- Holds a depth camera out from a robot's wrist, so that it looks down past the gripper.
- Datum: the wrist's vertical axis. The wrist's body has a radius of 99 mm. The camera's upright mounting plate, 60 mm wide, stands square to the bar at 395 mm.
- From below, a plate holds the bar by two M6 screws, at 135 and 185 mm.
- On top sits a junction box with two M6 screws, at 120 and 200 mm. Users may want to shift it or add cable ties.
- Load: camera and mounting plate weigh 1 kg, centred about 445 mm out; allow three times their weight as the robot brakes.
- Indoors, some dust. One per robot, 300 a year.

Fittings on two faces, one of them movable, suggest a slotted profile: 40 × 40 mm aluminium with 8 mm slots, sawn to length and anodised. Slot nuts take the M6 screws anywhere along it, so no cross holes are drilled.

The bar runs from 104 to 395 mm, 291 mm long, which leaves 5 mm to the wrist's body.

Strength is ample. The four solid corners alone give about 93,000 mm⁴. Three times 1 kg at 260 mm from the last screw makes 7.7 N·m, so the stress is 7,700 × 20 / 93,000 = 1.7 MPa. The sag at rest is about 0.01 mm, so the camera's view stays put.

The mounting plate bolts to the end face. Four M5 threads, 14 mm deep, sit in the corners at ±15 mm, where the profile has 10 mm squares of solid metal. This wide spacing holds the plate square better than one screw in the 6.8 mm core hole would.

The model, in build123d:

```python
"""Camera bar. z runs outward along it from its inner end, which lies 104 mm from the wrist's axis; y is up."""

import math
from itertools import zip_longest
from typing import NamedTuple
from build123d import *

LEAD_IN = 1  # chamfer at the mouth of every seat
EDGE_BREAK = 1  # where a hand meets the machined edge of a casting or of a plasma-cut plate
PITCH = {3: 0.5, 4: 0.7, 5: 0.8, 6: 1, 8: 1.25, 10: 1.5, 12: 1.75, 16: 2, 20: 2.5}  # ISO coarse threads


class Holes(NamedTuple):
    """Drilled holes in a face whose z points out of the metal."""
    face: Plane
    spots: list
    d: float
    depth: float
    kind: str = "through"  # through, blind, reamed, tapped or tapped through
    sunk: tuple = ()  # counterbore: diameter and depth
    fine: float = 0  # pitch of a fine thread
    point: float = 0.18  # of the drill, in diameters
    eased: float = 0  # chamfer at the counterbore's mouth

    @property
    def pitch(self):
        return self.fine or PITCH[self.d]

    @property
    def drill(self):
        """Diameter and depth of the drill."""
        if self.kind.startswith("tapped"):
            return math.ceil((self.d - self.pitch) * 10 - 1e-6) / 10, self.depth + 3 * self.pitch * (self.kind == "tapped")
        return self.d, self.depth


class Seat(NamedTuple):
    """A stepped bore about the z of its face: (diameter, depth) of each step, the widest first."""
    face: Plane
    steps: list
    eased: float = 0  # lead-in of the second step


class Rim(NamedTuple):
    """The broken edges round bosses that are faced; d is their diameter at the face."""
    face: Plane
    d: float
    spots: list = [(0, 0)]


def corners(u, v):
    return [(u, v), (-u, v), (-u, -v), (u, -v)]


def level(z, x=0, y=0, way=1):
    return Plane((x, y, z), x_dir=(1, 0, 0), z_dir=(0, 0, way))


def turned(*profile):
    """A solid about z from a closed profile of (radius, z) points."""
    with BuildPart(mode=Mode.PRIVATE) as part:
        with BuildSketch(Plane.XZ):
            with BuildLine():
                Polyline(*[p for p, q in zip(profile, profile[1:] + profile[:1]) if math.dist(p, q) > 1e-6], close=True)
            make_face()
        revolve(axis=Axis.Z)
    return part.part


def at(plane, spots=((0, 0),)):
    """The places of spots on a face."""
    return [plane.location * Pos(*spot) for spot in spots]


def hollow_of(cut):
    """What one hole of a pattern, a seat or a rim takes away."""
    if isinstance(cut, Rim):
        r, b = cut.d / 2, EDGE_BREAK
        return turned((r - 2 * b, b), (r + b, b), (r + b, -2 * b))
    if isinstance(cut, Seat):
        wall, top = [(0, 0)], 0
        for (d, depth), lead in zip_longest(cut.steps, (LEAD_IN, cut.eased)[:len(cut.steps)], fillvalue=0):
            wall += [(d / 2 + lead, -top), (d / 2, -top - lead), (d / 2, -depth)]
            top = depth
        return turned(*wall, (0, -top))
    sunk_d, sunk = cut.sunk or (cut.d, 0)
    drill, deep = cut.drill
    wall = [(0, 0), (sunk_d / 2 + cut.eased, 0), (sunk_d / 2, -cut.eased), (sunk_d / 2, -sunk), (cut.d / 2, -sunk), (cut.d / 2, -cut.depth)]
    if cut.kind.endswith("through"):
        return turned(*wall, (0, -cut.depth))
    return turned(*wall, (drill / 2, -cut.depth), (drill / 2, -deep), (0, -deep - cut.point * drill))


def machined(*cuts):
    """The hollows of seats, rims and hole patterns, in their places."""
    return [place * hollow for cut in cuts for hollow in [hollow_of(cut)] for place in at(cut.face, getattr(cut, "spots", [(0, 0)]))]


BAR, BAR_FROM, BAR_TO, BAR_PORT, BAR_CORE = 40, 104, 395, 15, 6.8  # 40 x 40 profile with 8 mm slots
BAR_SLOT = [(4.1, 20), (4.1, 16), (10, 16), (10, 13), (5, 8)]
BAR_END_HOLES = Holes(level(BAR_TO - BAR_FROM), corners(BAR_PORT, BAR_PORT), 5, 14, "tapped")


def bar_outline():
    side = [*BAR_SLOT, *[(-u, v) for u, v in BAR_SLOT[::-1]], (1.5 - BAR / 2, BAR / 2), (-BAR / 2, BAR / 2 - 1.5)]
    return [point for k in range(4) for point in [[(u, v), (-v, u), (-u, -v), (v, -u)][k] for u, v in side]]


with BuildPart() as bar:
    with BuildSketch():
        Polygon(*bar_outline(), align=None)
        Circle(BAR_CORE / 2, mode=Mode.SUBTRACT)
    extrude(amount=BAR_TO - BAR_FROM)
    add(machined(BAR_END_HOLES), mode=Mode.SUBTRACT)

result = bar.part
```
